One of eight ribs that give a drone's wing panel its section; this one stands 612 mm from the root, square to the span. The neighbouring ribs are 128 mm away.

Distances run back from the skin's leading edge at the rib's outboard face:
- The skin's inside has a round nose, then flats that rise at 7° and 1.5° and fall at 1.3°, alike above and below. It is about 40 mm high at 205 mm and 24 mm at the rear spar.
- Two spars, 3 mm thick, cross at 83 and 255 mm, swept 33° and 22°. They are slotted from above to mid-height.
- The rear spar, 3 mm thick and swept 10.8°, has its front face at 589 mm, with an opening 8.2 mm high and 3.8 mm wide.
- Air load about 30 N in a 3 g pull-up.
- 20 a year; weight matters at the tip.

With only 30 N to carry, this rib is there to hold the skin to its section and the spars upright. I cut it by laser from 3 mm plywood, the same as the spars, so that the parts slot together without a jig.

The outline follows the skin's inside with 0.15 mm for glue. It is drawn for the rib's outboard face. Ahead of the crest at 205 mm the tapering wing is thinner there; behind it the inboard face has the less room, but only by 0.01 mm above and below, which the glue's gap covers. So the rib never pushes the skin out.

Both spar slots run from the lower edge to mid-height and meet the slots in the spars. A swept spar takes more than its thickness, so they are 5.7 and 4.7 mm wide. An 8 mm high tenon enters the rear spar and sets the height there.

Five windows lighten it: three behind the main spar and two between the spars, with 10 mm posts between neighbours and at least 5 mm of wood above and below. The nose is too short for one and stays solid.

The model, in CadQuery:

```python
"""Sixth rib, drawn flat: X points forward and Y up. The skin's leading edge lies at X = -39.6; the brief's distances run back from there."""

import math
import cadquery as cq

GLUE = 0.15
PLY = 3
WING_WALL = 0.8
PANEL = 869
ROOT_LEAD, TIP_LEAD = 408, -226
ROOT_HINGE = -532
TIP_HINGE = -697
ROOT_THICK, TIP_THICK, HINGE_THICK = 56, 38, 25
FOIL_SLOPES, FOIL_RADII = (7, 1.5, -1.3), (10.8, 160, 2500)  # from the nose back: three flats, and the radius that leads into each
RIBS = [1.5, 120, 240, 356, 484, 612, 740, PANEL - 1.5]
RIB_TENON = 8  # the height of a rib's tenon in the rear spar
FRONT_SPAR, MAIN_SPAR = (275, -290), (-45, -400)  # y at root and tip
REAR_SPAR = 17


def tan(degrees):
    return math.tan(math.radians(degrees))


def between(root, tip, x):
    """A size of the wing panel at x from its root."""
    return root + (tip - root) * x / PANEL


HINGE_LENGTH = math.hypot(PANEL, ROOT_HINGE - TIP_HINGE)


def wing_flats(wall=0.0):
    """The six flat faces of a panel's skin, sunk by wall, from the upper shroud round the nose to the lower one: a point and the normal of each."""
    def flat(root, tip, slope, offset=0.0):
        root, tip = cq.Vector(root), cq.Vector(tip)
        normal = (tip - root).cross(cq.Vector(0, 1, -tan(slope))).normalized()
        return root + normal * (offset - wall), normal

    def flip(v):
        return cq.Vector(v.x, v.y, -v.z)

    nose, middle, rear = FOIL_SLOPES
    lead = cq.Vector(PANEL, TIP_LEAD - ROOT_LEAD, 0)
    axis = cq.Vector(0, ROOT_LEAD, 0) + lead.normalized().cross(cq.Vector(0, 0, 1)) * FOIL_RADII[0]
    hinge = [(0, ROOT_HINGE, HINGE_THICK / 2), (PANEL, TIP_HINGE, HINGE_THICK / 2)]
    crest = [(x, y - (thick / 2 - z) / tan(rear), thick / 2) for (x, y, z), thick in zip(hinge, (ROOT_THICK, TIP_THICK))]
    upper = [flat(*hinge, rear), flat(*crest, middle), flat(axis, axis + lead, nose, FOIL_RADII[0])]
    return upper + [(flip(point), flip(normal)) for point, normal in upper[::-1]]


WING_BENDS = [*FOIL_RADII[:0:-1], *FOIL_RADII]


def height(flat, x, y):
    """The height of a flat face at a point of the wing's plan."""
    point, normal = flat
    return point.z - (normal.x * (x - point.x) + normal.y * (y - point.y)) / normal.z


def bend(before, after, radius, x):
    """The edge, in the section at x, of the round bend between two flats."""
    m, n = before[1], after[1]
    y = (height(after, x, 0) - height(before, x, 0)) / (n.y / n.z - m.y / m.z)
    crease, half = cq.Vector(x, y, height(before, x, y)), m.getAngle(n) / 2
    run, setback = m.cross(n).normalized(), radius * math.tan(half)
    points = [crease - run.cross(m) * setback, crease, crease + run.cross(n) * setback]
    points = [p + run * ((x - p.x) / run.x) for p in points]
    edge = cq.Edge.makeBezier([cq.Vector(p.y, p.z, 0) for p in points])
    edge._geomAdaptor().Bezier().SetWeight(2, math.cos(half))  # a round bend, cut aslant
    return edge


def foil(x, rear, wall=0.0):
    """The outline of the wing's section at x, sunk by wall: from rear round the nose and back, then across."""
    flats = wing_flats(wall)
    bends = [bend(before, after, radius - wall, x) for before, after, radius in zip(flats, flats[1:], WING_BENDS)]
    top = height(flats[0], x, rear)
    start, end = cq.Vector(rear, top, 0), cq.Vector(rear, -top, 0)
    edges, last = [], start
    for edge in bends:
        edges += [cq.Edge.makeLine(last, edge.startPoint()), edge]
        last = edge.endPoint()
    return cq.Wire.assembleEdges(edges + [cq.Edge.makeLine(last, end), cq.Edge.makeLine(end, start)])


def wing_half(x, y, wall=0.0):
    """Half the wing's thickness at a point of its plan, measured to the flats."""
    return min(height(flat, x, y) for flat in wing_flats(wall)[:3])


def spar_slot(ends):
    """The width of the slots in which a swept spar and a rib cross."""
    slope = (ends[0] - ends[1]) / PANEL
    return PLY * (math.hypot(1, slope) + slope) + 0.2


number = 5

x = RIBS[number]
wall, out = WING_WALL + GLUE, x + PLY / 2
rear = between(ROOT_HINGE, TIP_HINGE, x - PLY / 2) + (REAR_SPAR + PLY / 2) * HINGE_LENGTH / PANEL
spars = [between(*ends, x) for ends in (FRONT_SPAR, MAIN_SPAR)]
solid = sorted([(y, 14) for y in spars] + [(rear, 25), (between(ROOT_LEAD, TIP_LEAD, out), 30)])

part = cq.Workplane("XY").add(foil(out, rear, wall)).toPending().extrude(PLY / 2, both=True)

# the tenon in the rear spar
part = part.union(cq.Workplane("XY").box(2 * PLY + 1, RIB_TENON, PLY).translate((rear, 0, 0)))

# slots for the spars, from the bottom edge to mid-height
for y, ends in zip(spars, (FRONT_SPAR, MAIN_SPAR)):
    part = part.cut(cq.Workplane("XY").box(spar_slot(ends), 60, 2 * PLY).translate((y, -30, 0)))

# lightening holes and cable ways
for (a, keep_a), (b, keep_b) in zip(solid, solid[1:]):
    room = b - keep_b - a - keep_a
    count = math.ceil(room / 130) if room > 40 else 0
    for k in range(count):
        start, end = a + keep_a + k * (room + 10) / count, a + keep_a + (k + 1) * (room + 10) / count - 10
        tall = 2 * round(min(wing_half(out, y, wall) for y in (start, end)) - 5.5)
        window = (
            cq.Workplane("XY")
            .box(end - start, tall, 2 * PLY)
            .edges("|Z")
            .fillet(min(10, tall / 2 - 0.5))
            .translate(((start + end) / 2, 0, 0))
        )
        part = part.cut(window)

result = part
```
